A camera on a post stands beside a hole in a robot's 2 mm aluminium deck, which yields at 190 MPa. Visitors knock the camera, and the deck needs help from below. Origin: the hole's centre on the deck's underside, x forward, mm.

- The deck's hole is 97 square. A tongue 38.5 wide reaches into it, to x -45.
- The post's foot covers x -60 to -45 over that width. At x -55 it has M4 screws at y ±13 and 4 mm pegs at y ±5.
- The load is 100 N down at the origin.
- A duct, 101 square outside, rises through the middle and must not be touched, except where the tongue crosses it in a notch 41.5 wide, whose floor is 3.5 below the deck.
- Keep clear of a grommet, 27 across, at (-8, 82), of straps behind x -90 and of a cable clip from x 50 forward.
- A cable clip needs an M4 stud at (-68.5, 48).
- Five a year.

The knock brings 100 x 55 = 5,500 N mm to the line of the post's screws. The post's width less its four holes leaves 20.3 mm, and 2 mm of deck there would see about 407 MPa. With 3 mm more, bonded to it, the section is 5 mm thick and the stress falls to 65 MPa. If the glue let go, the two sheets would share the moment and this one would see about 139 MPa, still below yield.

The plate is a U, cut by laser from 5052. Its rear bar is 28 mm wide behind the duct, and two arms 14 mm wide run forward to x 40, so the moment spreads past the hole into whole deck. The inside keeps 1.5 mm from the duct. A tongue matches the deck's own and supports the post's full foot, with 2 mm radii at its roots. The stud's hole is 4 mm.

The model, in build123d:

```python
"""Deck stiffener. A U that carries the read head's moment past the opening; its top lies on z = 0."""

from build123d import *

CLEAR = {3: 3.4, 4: 4.5, 5: 5.5, 6: 6.6}  # clearance holes
BEND = 2  # inside radius
OPENING, OPENING_R = 97, 10
STIFFENER_T, STIFFENER_X, STIFFENER_W, STIFFENER_PLAY = 3, (-80, 40), 132, 1.5  # under the deck, round three sides of the opening
LOOP_X = (56.5, 68)
DECK_CLIP_Y, FLOOR_CLIP_Y = 48, -28
FRONT, REAR = 1, -1
BUNDLE = {FRONT: 10, REAR: 8}  # the P-clips close 0.8 under their three leads, which lie in circles of 10.8 and 8.8
P_CLIP_SCREW = 8
STUD_D = 4
PEG_HOLE = 4.6
HEAD_FOOT = 38.5
HEAD_FOOT_X = -45
POST_T = 15
POST_SCREWS = 26
POST_PEGS = 10
POST_SCREW_X = -55
SHIELD_WALL = 2
SHIELD = OPENING + 2 * SHIELD_WALL
P_CLIP_STUDS, P_CLIP_SCREWS = ([(end * (x + BUNDLE[end] / 2 + P_CLIP_SCREW), y) for end in BUNDLE] for x, y in zip(LOOP_X, (DECK_CLIP_Y, FLOOR_CLIP_Y)))


def post_tongue():
    """Reaches into the opening, under the post's whole foot."""
    with BuildSketch() as tongue, Locations((HEAD_FOOT_X, 0)):
        Rectangle(POST_T, HEAD_FOOT, align=(Align.MAX, Align.CENTER))
    return tongue.sketch


def post_holes():
    with BuildSketch() as holes, Locations((POST_SCREW_X, 0)):
        with GridLocations(0, POST_SCREWS, 1, 2):
            Circle(CLEAR[4] / 2)
        with GridLocations(0, POST_PEGS, 1, 2):
            Circle(PEG_HOLE / 2)
    return holes.sketch


def tongue_roots(sketch, x):
    return sketch.vertices().filter_by(lambda v: abs(v.X - x) < 0.01 and abs(v.Y) < HEAD_FOOT / 2 + 0.01)


(rear, front), half = STIFFENER_X, SHIELD / 2 + STIFFENER_PLAY
with BuildPart() as stiffener:
    with BuildSketch() as outline:
        with Locations(((rear + front) / 2, 0)):
            Rectangle(front - rear, STIFFENER_W)
        RectangleRounded(2 * half, 2 * half, OPENING_R + SHIELD_WALL, mode=Mode.SUBTRACT)
        fillet(outline.vertices().filter_by(lambda v: abs(v.Y) > half + 1), 6)
        add(post_tongue())
        fillet(tongue_roots(outline, -half), BEND)
        add(post_holes(), mode=Mode.SUBTRACT)
        with Locations(P_CLIP_STUDS[1]):
            Circle(STUD_D / 2, mode=Mode.SUBTRACT)
    extrude(amount=-STIFFENER_T)

result = stiffener.part
```
